Between a palletizing robot's wrist and its vacuum pad a spacer is needed that holds the pad 206 mm below a 4 mm bracket plate. That plate is clamped against the robot's tool face, which has six M8 threads on an 80 mm circle, a recess of 50 mm diameter and 6 mm depth, and an 8 mm pin hole 40 mm from the centre, midway between two of the threads. The pad has four M6 threads, at ±32 mm along the line from the centre to the pin and ±26 mm across it. It carries cartons of 21 kg whose centre lies about 220 mm below the pad's top, and moves them at 3 m/s², thousands of times a day. They may be gripped 100 mm off centre. The whole gripper may weigh only 4 kg, so every gram here counts. Build quantity is 300 a year.

Braking puts 21 x 3 = 63 N about 0.42 m below the top of the stem, or 26 N m, and an off-centre carton adds 21 N m. A tube of 30 mm with a 16 mm bore sees 47 N m / 2.44 cm³ = 19 MPa, low enough for endless reversals in 6061-T6.

A tube welded to two flanges would use less bar, but welding softens this alloy exactly where it bends. So tube and flanges are turned in one piece, with 4 mm radii at both ends. The bore saves about 0.12 kg.

Both flanges are 104 mm in diameter. The upper one is 6 mm thick and the lower one 10. All screws are driven from the space between them.

A pilot 8 mm long passes the bracket and enters the recess by 4 mm. Its 0.1 mm of play lets pilot and dowel go in together.

CAD program (CadQuery, mm):

```python
"""Stem. Tube and both flanges in one, with no weld where it is bent to and fro."""

import cadquery as cq

CLEAR = {2.5: 2.9, 3: 3.4, 4: 4.5, 5: 5.5, 6: 6.6, 8: 9, 10: 11, 12: 13.5}
DRIVEN = 0.03  # a dowel's hole is so much under
MILLED = 0.1  # play of the pilot in its recess, on the diameter
EASE = 0.5  # chamfers on pilot, bore and flanges
BRACKET_T = 4
STEM_D, STEM_L, STEM_FLANGE_D, STEM_TOP_T, STEM_BOTTOM_T, STEM_BLEND = 30, 206, 104, 6, 10, 4
STEM_BORE = 16  # keeps the gripper under 4 kg

TOOL_PILOT = 50
STEM_PILOT = TOOL_PILOT - MILLED  # its play takes up the scatter between pilot and dowel

# Flange, tube, flange and pilot
stem = (
    cq.Workplane("XY")
    .circle(STEM_FLANGE_D / 2)
    .extrude(STEM_BOTTOM_T)
    .faces(">Z")
    .workplane()
    .circle(STEM_D / 2)
    .extrude(STEM_L - STEM_TOP_T - STEM_BOTTOM_T)
    .faces(">Z")
    .workplane()
    .circle(STEM_FLANGE_D / 2)
    .extrude(STEM_TOP_T)
    .faces(">Z")
    .workplane()
    .circle(STEM_PILOT / 2)
    .extrude(BRACKET_T + 4)
)

# Blends at the ends of the tube, chamfers on flanges and pilot
stem = stem.edges(cq.selectors.RadiusNthSelector(0)).fillet(STEM_BLEND)
stem = stem.edges(cq.selectors.RadiusNthSelector(-1)).chamfer(EASE)
stem = stem.faces(">Z").edges().chamfer(EASE)

# Bore, chamfered at both ends
stem = stem.faces(">Z").workplane().hole(STEM_BORE)
stem = stem.faces("<Z or >Z").edges(cq.selectors.RadiusNthSelector(0)).chamfer(EASE)

# Screws and dowel in the top flange
top = cq.Workplane("XY", origin=(0, 0, STEM_L))
stem = stem.copyWorkplane(top).polarArray(80 / 2, 30, 360, 6).hole(CLEAR[8], STEM_TOP_T)
stem = stem.copyWorkplane(top).pushPoints([(-40, 0)]).hole(8 - DRIVEN, STEM_TOP_T)

# Screws in the bottom flange
bottom = cq.Workplane("XY", origin=(0, 0, STEM_BOTTOM_T))
stem = stem.copyWorkplane(bottom).rarray(2 * 32, 2 * 26, 2, 2).hole(CLEAR[6], STEM_BOTTOM_T)

result = stem
```
